Between a robot's tool flange and the plate that holds its suction cup sits this part, which also brings the vacuum in from the side.

Datum: flange face, z = 0, part below it.
- Flange Ø40: bore Ø20, 4 mm deep; four M5 threads on Ø31.5, the first at 45°; dowel hole Ø5, 15.75 mm from the axis at 90°.
- Cup plate: Ø80, flat, its top at z = −32, with a G1/4 thread (Ø13.2) open to the vacuum in the middle. The same four M5 screws come up through plate and part into the flange.
- Hose fitting: G1/8, pointing toward +x at z = −16, sealing on a flat of Ø16.
- Vacuum 0.8 bar below atmosphere; the joint to the plate must be tight.
- Load: 52 N down, 16 N m about the axis.
- It moves at 42 m/s², so mass counts.
- 150 a year.

Everything but the hose port is round about one axis, so I turn it from 6061-T6 and mill the rest. A spigot 3.5 mm long centres it in the flange, and a hole 10.5 mm deep takes the pressed-in shank of a diamond pin that sets its angle. The pin's head is relieved toward and away from the axis, so it leaves the centring to the spigot.

A solid disc of Ø80 × 32 would be needlessly heavy. A ring-shaped hollow from below, Ø42 to Ø74, leaves a 5 mm roof and a 3 mm outer wall and takes out about 190 g. That saves 8 N at full acceleration. One web, 18 mm wide, stays toward +x for the G1/8 thread.

The air goes through a 6 mm cross hole into an 8 mm one that opens downward in the middle. Round its mouth, in the lower face, is a groove 1.5 mm deep for a 2 mm O-ring, squeezed by a quarter. Vacuum draws the ring inward, so the groove's inner wall is Ø16 to suit. The hollow itself lies outside the seal.

The part in FreeCAD (millimetres):

```python
"""Tool body."""

import FreeCAD as App
import Part
from FreeCAD import Vector
from math import cos, radians, sin

CLEARANCE = {3: 3.4, 4: 4.5, 5: 5.5, 6: 6.6, 8: 9.0, 10: 11.0}
G18_D = 9.728
G18_DRILL = 8.8
PILOT_PLAY = 0.04
PIN_GRIP = 0.03
TOOL_CIRCLE = 31.5
TOOL_PILOT = 20
TOOL_PILOT_DEPTH = 4
TOOL_D, TOOL_H, TOOL_PORT_Z, TOOL_PORT_DEPTH, TOOL_WAY_D, TOOL_WAY_TOP = 80, 32, -16, 9, 8, -10
TOOL_EDGE = 4
TOOL_SPOT_D = 16
TOOL_SPOT = 1
TOOL_CROSS_D = 6
DIAMOND_D = 5
DIAMOND_SHANK = 10.5
TOOL_HOLLOW, TOOL_ROOF, TOOL_WEB, TOOL_CORNER = (42, 74), 5, 18, 5.5  # hollow from below
SEAL_D = 16
SEAL_GROOVE_D = 21.2
SEAL_GROOVE = 1.5


def polar(r, angle):
    return r * cos(radians(angle)), r * sin(radians(angle))


def ring_of(circle, count, start=0):
    return [polar(circle / 2, start + 360 * k / count) for k in range(count)]


def bore(origin, d, depth, direction=Vector(0, 0, -1)):
    return Part.makeCylinder(d / 2, depth, origin, direction)


def sleeve(inner, outer, z0, z1):
    base = Vector(0, 0, z0)
    return Part.makeCylinder(outer / 2, z1 - z0, base).cut(Part.makeCylinder(inner / 2, z1 - z0, base))


def milled(pocket, r):
    """A pocket's faces with the cutter's radius in their corners."""
    corners = [e for e in pocket.Edges if e.BoundBox.ZLength > 1]
    return pocket.makeFillet(r, corners)


TOOL_HOLES = ring_of(TOOL_CIRCLE, 4, 45)
TOOL_PIN = polar(TOOL_CIRCLE / 2, 90)
TOOL_SPIGOT_D, TOOL_SPIGOT = TOOL_PILOT - PILOT_PLAY, TOOL_PILOT_DEPTH - 0.5


def tool_hollow():
    ring = sleeve(TOOL_HOLLOW[0], TOOL_HOLLOW[1], -TOOL_H, -TOOL_ROOF)
    web = Part.makeBox(TOOL_D, TOOL_WEB, TOOL_H, Vector(0, -TOOL_WEB / 2, -TOOL_H))
    return milled(ring.cut(web), TOOL_CORNER)


def make_tool_body():
    """z = 0 lies on the tool flange."""
    body = Part.makeCylinder(TOOL_D / 2, TOOL_H - TOOL_EDGE, Vector(0, 0, -TOOL_H))
    body = body.multiFuse([
        Part.makeCone(TOOL_D / 2, TOOL_D / 2 - TOOL_EDGE, TOOL_EDGE, Vector(0, 0, -TOOL_EDGE)),
        Part.makeCylinder(TOOL_SPIGOT_D / 2, TOOL_SPIGOT - 0.5),
        Part.makeCone(TOOL_SPIGOT_D / 2, (TOOL_SPIGOT_D - 1) / 2, 0.5, Vector(0, 0, TOOL_SPIGOT - 0.5)),
    ]).removeSplitter()

    body = body.cut(bore(Vector(0, 0, TOOL_WAY_TOP), TOOL_WAY_D, TOOL_H + TOOL_WAY_TOP))
    for x, y in TOOL_HOLES:
        body = body.cut(bore(Vector(x, y, 0), CLEARANCE[5], TOOL_H))
    body = body.cut(bore(Vector(*TOOL_PIN, 0), DIAMOND_D - PIN_GRIP, DIAMOND_SHANK))
    body = body.cut(tool_hollow())
    body = body.cut(sleeve(SEAL_D, SEAL_GROOVE_D, -TOOL_H, SEAL_GROOVE - TOOL_H))

    port = Vector(TOOL_D / 2, 0, TOOL_PORT_Z)
    inward = Vector(-1, 0, 0)
    for d, depth in [
        (TOOL_SPOT_D, TOOL_SPOT),
        (G18_D, TOOL_SPOT + TOOL_PORT_DEPTH),
        (G18_DRILL, TOOL_SPOT + TOOL_PORT_DEPTH + 3),
        (TOOL_CROSS_D, TOOL_D / 2),
    ]:
        body = body.cut(bore(port, d, depth, inward))
    return body.removeSplitter()


result = make_tool_body()
Part.show(result)
```
